This is the upper half of a rover's battery case. Datum: the centre of its joint with the 84 x 100 mm lower half; x left, y rearward, z up. A board lies level with the joint. Four M4 screws on 64 x 82 mm pass down through the case; three tapping screws come up at (0, -40) and (±34, 28). There the board, 1.6 mm thick with its top at the joint, has 3.8 mm holes for spigots on this half. The cell, 18.6 x 69 mm, lies along x at (-1.5, 2.6), its top at z 19.3. Sockets up to 4.8 mm high face out: at the rear from x -25 to 22.5, on both sides at y -10.5 and -19.5, on the right at y -30. A switch sits on the left at y -30.5. A controller, 84 x 35 mm, rests at y 32, z 8.8, over an 18 x 5 mm pin socket, with 4.8 mm locating holes at x -22 and 26. Its pins reach 6.3 mm below it, and one hole of the socket is plugged as a key. Pupils need four M4 threads on top, 16 mm square. A hand presses there with 100 N. Yearly: 20,000.

Many openings in the side walls would normally mean slides in the mould. Here every window runs down to the joint and its edges lean 3 degrees, so the core forms it by shutting on the cavity. The lid is polycarbonate with 1.6 mm walls.

The roof rises to 22.2 mm over the cell and drops to 8.8 mm behind it for the controller. Taken as a beam of 48 mm span and the lid's full width, it sees about 40 MPa under 100 N, counting the shallow panel that thins it to 1.2 mm; polycarbonate yields near 60 MPa.

Two ribs under the roof hold the cell down, and two more, 71.2 mm apart, keep its ends. The M4 heads sink into wells, so the rear pair stays below the controller. Two 4.5 mm pegs locate the controller, and their uneven places keep it from seating backward. But they are only 3 mm high and would stop it with its pins already 3 mm into the socket; the socket's plugged hole stops it sooner, before a pin makes contact. Bosses under the roof take threaded inserts.

The part in FreeCAD (millimetres):

```python
"""Shield lid."""

import math
import FreeCAD as App
import Part
from FreeCAD import Vector

grid = 8
draft = 1
shut_off = 3  # the lean of a window's edges, where one half of a mould shuts on the other
shield_w, shield_l, shield_r = 84, 100, 6
shield_wall = 1.6
shield_cove = shield_wall / 2  # in the lid's inside corners
ledge_h, bay_h, roof_h = 6, 8.8, 22.2
roof_w, roof_rear = 52, 14.2
shield_screws = [(x, y) for x in (-32, 32) for y in (-41, 41)]
roof_inserts = [(x, y - 20) for x in (-grid, grid) for y in (-grid, grid)]
screw_seat = 3.5
insert_hole = 5.1  # at its mouth, drafted to the insert's catalogue hole of 5
case_screws = [(0, -40), (-34, 28), (34, 28)]  # close the shield from below
case_pilot = 6.5
spigot_d = 3.6
board_t = 1.6
board_gap = 0.4
cell_d, cell_l, cell_x, cell_y = 18.6, 69, -1.5, 2.6  # a protected 18650 cell
cell_room_d, cell_room_l = 19.4, 71.2  # for cells up to 19 x 70
pad_squeezed = 0.7
bay_y = 32
pegs, peg_d, peg_play = (-22, 26), 4.8, 0.3  # unevenly spaced, so that the controller seats one way round only
header_l = 18
header_w = 5
port_sizes = {"Motor": (13.9, 4.8, 7.6), "Plain motor": (5.9, 4.8, 7.6), "Servo": (7.9, 4.8, 7.6), "Bus": (6.8, 3.4, 4.7), "Head": (6.8, 3.4, 4.7), "Cell": (12.6, 4.4, 9.9)}  # width, height, depth: JST PH, PicoBlade, Micro-Fit 3.0
port_x = shield_w / 2 - shield_wall - board_gap
port_y = shield_l / 2 - shield_wall - board_gap
shield_ports = {"EM1": ("Motor", -2.5, port_y, 180), "EM2": ("Motor", -18, port_y, 180), "M1": ("Plain motor", 19.5, port_y, 180), "M2": ("Plain motor", 11, port_y, 180),
                "S1": ("Servo", port_x, -10.5, 90), "S2": ("Servo", port_x, -19.5, 90), "S3": ("Servo", -port_x, -10.5, -90), "S4": ("Servo", -port_x, -19.5, -90),
                "BUS": ("Bus", -port_x, -30, -90)}  # kind, middle of the mouth, turn
port_windows = [("EM1", "EM2"), ("M1", "M2"), ("S1", "S2"), ("S3", "S4"), ("BUS", "BUS")]
port_room = 0.5
switch_y = -30.5
switch_size = (8.6, 4.4, 4.4)  # width, depth, height
tapping_pilot = 1.75  # for 2.2 mm tapping screws


def tan(a):
    return math.tan(math.radians(a))


def pin(d, z0, z1, at=(0, 0), taper=draft):
    """A drafted round from z0, where it is d across, narrowing toward z1."""
    height = abs(z1 - z0)
    return Part.makeCone(d / 2, d / 2 - height * tan(taper), height, Vector(at[0], at[1], z0), Vector(0, 0, 1 if z1 > z0 else -1))


def rectangle(length, width, radius, z, at):
    """A level rectangle around this point, with rounded corners if it has a radius."""
    x, y = length / 2 - radius, width / 2 - radius
    corners = [Vector(at[0] + i * x, at[1] + j * y, z) for i, j in ((1, 1), (-1, 1), (-1, -1), (1, -1))]
    if not radius:
        return Part.makePolygon(corners + corners[:1])
    arcs = [Part.ArcOfCircle(Part.Circle(corner, Vector(0, 0, 1), radius), i * math.pi / 2, (i + 1) * math.pi / 2) for i, corner in enumerate(corners)]
    edges = []
    for arc, following in zip(arcs, arcs[1:] + arcs[:1]):
        edges += [arc.toShape(), Part.makeLine(arc.EndPoint, following.StartPoint)]
    return Part.Wire(edges)


def slab(length, width, radius, z0, z1, at=(0, 0), taper=draft):
    """A drafted block from z0, where it has these sizes, narrowing toward z1."""
    wires = []
    for z in (z0, z1):
        less = abs(z - z0) * tan(taper)
        wires.append(rectangle(length - 2 * less, width - 2 * less, radius - less if radius else 0, z, at))
    return Part.makeLoft(wires, True, True)


cell_z = pad_squeezed + cell_d / 2


def inset(points, less):
    """A counterclockwise outline with its sides moved inward."""
    inner = []
    for (x0, y0), (x, y), (x1, y1) in zip(points[-1:] + points[:-1], points, points[1:] + points[:1]):
        a = Vector(y0 - y, x - x0, 0).normalize()
        b = Vector(y - y1, x1 - x, 0).normalize()
        move = (a + b) * (less / (1 + a.dot(b)))
        inner.append((x + move.x, y + move.y))
    return inner


def side_view(points, less):
    """A stretch across the shield with this outline from the side, less a wall. Ridges and valleys are rounded."""
    ridge, valley = (shield_cove + 0.2, shield_cove + less) if less else (2, shield_cove)
    if less:
        points = inset(points, less)
    face = Part.Face(Part.makePolygon([Vector(-shield_w, y, z) for y, z in points + points[:1]]))
    part = face.extrude(Vector(2 * shield_w, 0, 0))
    part = part.makeFillet(ridge, [e for e in part.Edges if e.BoundBox.XLength > shield_w and e.CenterOfMass.z > bay_h + 1])
    valleys = [e for e in part.Edges if e.BoundBox.XLength > shield_w and 0 < e.CenterOfMass.z < bay_h + 1 and abs(e.CenterOfMass.y) < shield_l / 2]
    if valleys:
        part = part.makeFillet(valley, valleys)
    return part


def lid_body(less=0):
    """Ledge, two wings and the raised roof, and behind them the controller's bay. Less a wall it is the hollow, whose corners are rounded."""
    def rear(z):
        return roof_rear - (z - bay_h) * tan(2), z
    wings = [(60, -5), (60, bay_h), rear(bay_h), rear(roof_h - 0.4), (-26, roof_h - 1.6), (-34, ledge_h), (-60, ledge_h), (-60, -5)]
    roof = [rear(-5), rear(roof_h), (-34, roof_h), (-46, 0), (-46, -5)]
    outline = slab(shield_w - 2 * less, shield_l - 2 * less, shield_r - less, 0, roof_h + 1)
    middle = side_view(roof, less).common(slab(roof_w - 2 * less, 2 * shield_l, 0, 0, roof_h + 1, taper=4))
    if less:
        middle = middle.makeFillet(shield_cove, [e for e in middle.Edges if abs(e.CenterOfMass.x) > 1 and e.CenterOfMass.z > 1])
    part = side_view(wings, less).common(outline)
    if less:
        part = part.makeFillet(shield_cove, [e for e in part.Edges if min(v.Z for v in e.Vertexes) > 1 and (abs(e.CenterOfMass.x) > 1 or abs(e.CenterOfMass.y) > port_y)])
    part = part.fuse(middle).removeSplitter()
    if not less:
        near = Part.Vertex(0, -port_y + grid, ledge_h)
        part = part.makeFillet(shield_cove, [min(part.Edges, key=lambda e: e.distToShape(near)[0])])  # the roof's foot on the ledge
    return part


def lid_recesses():
    """What the lid has from above: the screws' wells, a panel, and the inserts' holes."""
    panel = slab(25, 25, 4, roof_h + 1, roof_h - 0.4, (0, roof_inserts[0][1] + grid))
    return [panel, *[pin(insert_hole, roof_h + 1, roof_h - 7.6, at, 0.6) for at in roof_inserts], *[pin(8.5, bay_h + 1, screw_seat, at) for at in shield_screws]]


def peg_hollows():
    return [pin(2.2, ledge_h, bay_h + 1.6, (x, bay_y)) for x in pegs]


def lid_windows():
    """For the ports and the power switch."""
    windows = []
    for one, other in port_windows:
        (kind, x0, y0, turn), (_, x1, y1, _) = shield_ports[one], shield_ports[other]
        width, height, _ = port_sizes[kind]
        window = slab(math.hypot(x1 - x0, y1 - y0) + width + 2 * port_room, 5, 0, 0, height + port_room, (0, -2), shut_off)
        window.Placement = App.Placement(Vector((x0 + x1) / 2, (y0 + y1) / 2, 0), App.Rotation(Vector(0, 0, 1), turn))
        windows.append(window)
    windows.append(slab(5, 7, 0, 0, 5, (port_x + 2, switch_y), shut_off))
    return windows


# hold the cell down and between its ends
saddles = Part.makeCompound([slab(1, 21, 0, 14, roof_h, (x, cell_y), -0.5) for x in (-14, 14)]
                            + [slab(1, 8, 0, 14, roof_h, (cell_x + side * (cell_room_l + 1) / 2, cell_y), -2) for side in (1, -1)])
saddles = saddles.cut(Part.makeCylinder(cell_room_d / 2, cell_l, Vector(cell_x + cell_l / 2, cell_y, cell_z + (cell_d - cell_room_d) / 2), Vector(-1, 0, 0)))

room = lid_body(shield_wall)
width, depth, height = switch_size
room = room.fuse(slab(depth + 0.5, width + 0.6, 0, 0, height + 0.2, (port_x - depth / 2, switch_y))).removeSplitter()  # clears the power switch
room = room.cut([pin(7.6, 0, bay_h, at, -draft) for at in shield_screws])
room = room.cut([pin(11.2, screw_seat - shield_wall, bay_h, at, -draft) for at in shield_screws])
room = room.cut([pin(9, roof_h - 9, roof_h, at, -draft) for at in roof_inserts])
room = room.cut([pin(5, 0, roof_h, at, -0.5) for at in case_screws])
room = room.cut(saddles)

part = lid_body()
part = part.fuse([pin(peg_d - peg_play, bay_h, bay_h + 3, (x, bay_y)) for x in pegs])
part = part.cut(room)
part = part.cut([*lid_recesses(), *peg_hollows()])
part = part.fuse([pin(spigot_d, 0, 0.3 - board_t, at, 5) for at in case_screws])
part = part.cut([pin(tapping_pilot + 0.1, -board_t, case_pilot, at, 0.5) for at in case_screws])
part = part.cut([pin(4.5, 0, screw_seat, at, 0.5) for at in shield_screws])
part = part.cut(slab(header_l + 2, header_w + 2, 1, ledge_h, bay_h + 1, (0, bay_y)))
part = part.cut(lid_windows())

result = part
Part.show(result)
```
